At the tail of a racing drone a video antenna has to be held so that it gives way in a crash and springs back.

Two round posts, 5 mm across and 19.4 mm apart, stand between a floor and a roof 24 mm apart. The roof ends 4.7 mm behind the posts' centres. Your piece goes over them before the roof is fitted. Datum: the floor's top face, midway between the posts.

The antenna points backward and up, 29.5 degrees above level. Its axis crosses the plane of the posts 13.15 mm above the floor. Its foot is a plain 6 mm cylinder, 10 mm long, pushed in from behind. A 1.2 mm cable enters the foot's end from the front and must not be kinked. The transmitter's boards begin 7 mm ahead of the posts.

The antenna weighs 8 g and stands 103 mm long, so knocks have leverage. It must not work loose. Annual quantity 3,000.

Giving way and springing back calls for an elastomer, so this is one moulding in TPU. Its sleeves are 24 mm high and trapped between floor and roof, and it needs no screws. The boss's mouth reaches 24.3 mm, but lies clear behind the roof's edge.

Two sleeves slide over the posts with bores of 4.7 mm, 0.3 mm tight. They are waisted and joined by a wall behind the posts' centre line, 3 mm thick below and 5.3 mm above. From that wall a boss runs out along the antenna's axis. Its socket is 5.7 mm wide and 8 mm deep, with two small rings that bite the foot, a lead-in at the mouth and a shoulder for the foot to stand on. In front, an 11.5 mm cup narrows to a 3.4 mm hole and leads the cable in gently.

The mould draws along the antenna. The sleeves are therefore open in front at mid-height and have windows behind at foot and collar, and the sloping undersides rise 3 degrees more than the axis for draft.

CAD program (OpenSCAD, mm):

```openscad
// Antenna holder.

$fn = 96;
eps = 0.01;

GUARD_T = 2.5;
BASE_T = 3;
M3_HEAD_H = 1.65;
POST_D = 5;
LONG_POST = 24;
GUARD_Z = M3_HEAD_H;
BASE_Z = GUARD_Z + GUARD_T;
ARM_Z = BASE_Z + BASE_T;
TOP_Z = ARM_Z + LONG_POST;

function pair(x, y) = [[x, y], [-x, y]];

TAIL_POSTS = pair(9.7, 90);
ANTENNA_RAKE = 29.5;
ANTENNA_Z = 20.3;
ANTENNA_FOOT_D = 6;
ANTENNA_SEAT = 7;
COAX_HOLE = 3.4;
HOLDER_H = LONG_POST;  // trapped between base and top plate
HOLDER_COLLAR = 3.5;
// a sleeve's radius and height, up to the step on its back
HOLDER_FOOT = [5, 5];
HOLDER_NECK = [3.4, 10.5];
HOLDER_HEAD = [5.3, 13.5];
HOLDER_WEB = 3;
HOLDER_WEB_Z = 3;
HOLDER_RISE = tan(ANTENNA_RAKE + 3);  // undersides rise 3 degrees more than the antenna, for draft
// the round opening that leads the cable to the antenna
CUP_D = 11.5;
CUP_DEPTH = 3.7;
CUP_WALL = 1.8;
// the bores are tight, and two rings bite the antenna
HOLDER_GRIP = 0.3;
HOLDER_RINGS = [9.5, 12];
HOLDER_RING_H = 0.2;
HOLDER_BOSS_D = 9.6;
HOLDER_BOSS_L = 15;
HOLDER_LEAD_IN = 0.5;
HOLDER_Z = TOP_Z - HOLDER_H;

// A profile of y and z, extruded to both sides of the middle.
module across(width, profile) {
    rotate([90, 0, 90])
        linear_extrude(height = width, center = true)
            polygon(profile);
}

// What lies between the sleeves' feet and their collars, from the front to this far behind the standoffs' axes.
module holder_band(reach) {
    neck = HOLDER_NECK[1];
    collar = HOLDER_H - HOLDER_COLLAR;
    far = 2 * TAIL_POSTS[0][0];
    across(2 * far, [
        [reach, neck + reach * HOLDER_RISE],
        [reach, collar],
        [-far, collar],
        [-far, neck - far * HOLDER_RISE]
    ]);
}

// A waisted sleeve; its arc leaves the foot upright and ends at the neck.
module sleeve() {
    waist = HOLDER_FOOT[0] - HOLDER_NECK[0];
    rise = HOLDER_NECK[1] - HOLDER_FOOT[1];
    r = (waist * waist + rise * rise) / (2 * waist);
    sweep = asin(rise / r);
    steps = 24;
    rotate_extrude()
        polygon([
            [0, 0],
            [HOLDER_FOOT[0], 0],
            HOLDER_FOOT,
            for (i = [1 : steps - 1])
                HOLDER_FOOT + r * [cos(sweep * i / steps) - 1, sin(sweep * i / steps)],
            HOLDER_NECK,
            HOLDER_HEAD,
            [HOLDER_HEAD[0], HOLDER_H],
            [0, HOLDER_H]
        ]);
}

// The holder before its bores: two waisted sleeves, open in front, a stepped wall behind their axes, and a raked cup that ends in a boss.
module holder_body() {
    span = 2 * TAIL_POSTS[0][0];
    cup = CUP_D / 2 + CUP_WALL;
    boss = HOLDER_BOSS_D / 2;
    back = HOLDER_HEAD[0];
    step = HOLDER_HEAD[1];

    intersection() {
        turned([
            [0, -5],
            [cup + 0.2, -5],
            [cup - 0.2, CUP_DEPTH + 1],
            [boss, ANTENNA_SEAT + 1],
            [boss - 0.5, HOLDER_BOSS_L],
            [0, HOLDER_BOSS_L]
        ]);
        translate([-span, 0, -1.5 * HOLDER_H])
            cube([2 * span, 2 * span, 3 * HOLDER_H]);
    }
    difference() {
        for (p = pair(span / 2, 0))
            translate(p) sleeve();
        holder_band(0);
    }
    across(span, [
        [0, HOLDER_WEB_Z],
        [HOLDER_WEB, HOLDER_WEB_Z + HOLDER_WEB * HOLDER_RISE],
        [HOLDER_WEB, step - (back - HOLDER_WEB) * HOLDER_RISE],
        HOLDER_HEAD,
        [back, HOLDER_H],
        [0, HOLDER_H]
    ]);
}

// Each post lies between a wall behind its middle, and a foot and a collar before its ends.
module holder_post_rooms() {
    bore = POST_D - HOLDER_GRIP;
    for (p = pair(TAIL_POSTS[0][0], 0))
        translate([p[0], p[1], -eps])
            cylinder(d = bore, h = HOLDER_H + 2 * eps);
    // the windows behind feet and collars let the mould draw along the antenna
    difference() {
        for (p = pair(TAIL_POSTS[0][0], 0))
            translate([p[0] - bore / 2, p[1], -eps])
                cube([bore, 2 * POST_D, HOLDER_H + 2 * eps]);
        holder_band(2 * POST_D + eps);
    }
}

// The cup with the cable's hole, which opens forward, and the antenna's socket, which opens back.
module holder_antenna_rooms() {
    r = (ANTENNA_FOOT_D - HOLDER_GRIP) / 2;
    cup = CUP_D / 2;
    coax = COAX_HOLE / 2;
    rings = [
        for (z = HOLDER_RINGS)
            each [[r, z - 0.8], [r - HOLDER_RING_H, z], [r, z + 0.8]]
    ];
    mouth = [
        [r, HOLDER_BOSS_L - 2 * HOLDER_LEAD_IN],
        [r + HOLDER_LEAD_IN, HOLDER_BOSS_L],
        [r + HOLDER_LEAD_IN, HOLDER_BOSS_L + eps],
        [0, HOLDER_BOSS_L + eps]
    ];
    turned([
        [0, -10],
        [cup + 0.4, -10],
        [cup - 0.2, CUP_DEPTH],
        [coax, ANTENNA_SEAT - 1.5],
        [coax, ANTENNA_SEAT + eps],
        [0, ANTENNA_SEAT + eps]
    ]);
    turned(concat([[0, ANTENNA_SEAT], [r, ANTENNA_SEAT]], rings, mouth));
}

// A profile of radii and heights, turned about the antenna's axis.
module turned(profile) {
    translate([0, 0, ANTENNA_Z - HOLDER_Z])
        rotate([ANTENNA_RAKE - 90, 0, 0])
            rotate_extrude()
                polygon(profile);
}

difference() {
    holder_body();
    holder_post_rooms();
    holder_antenna_rooms();
}
```
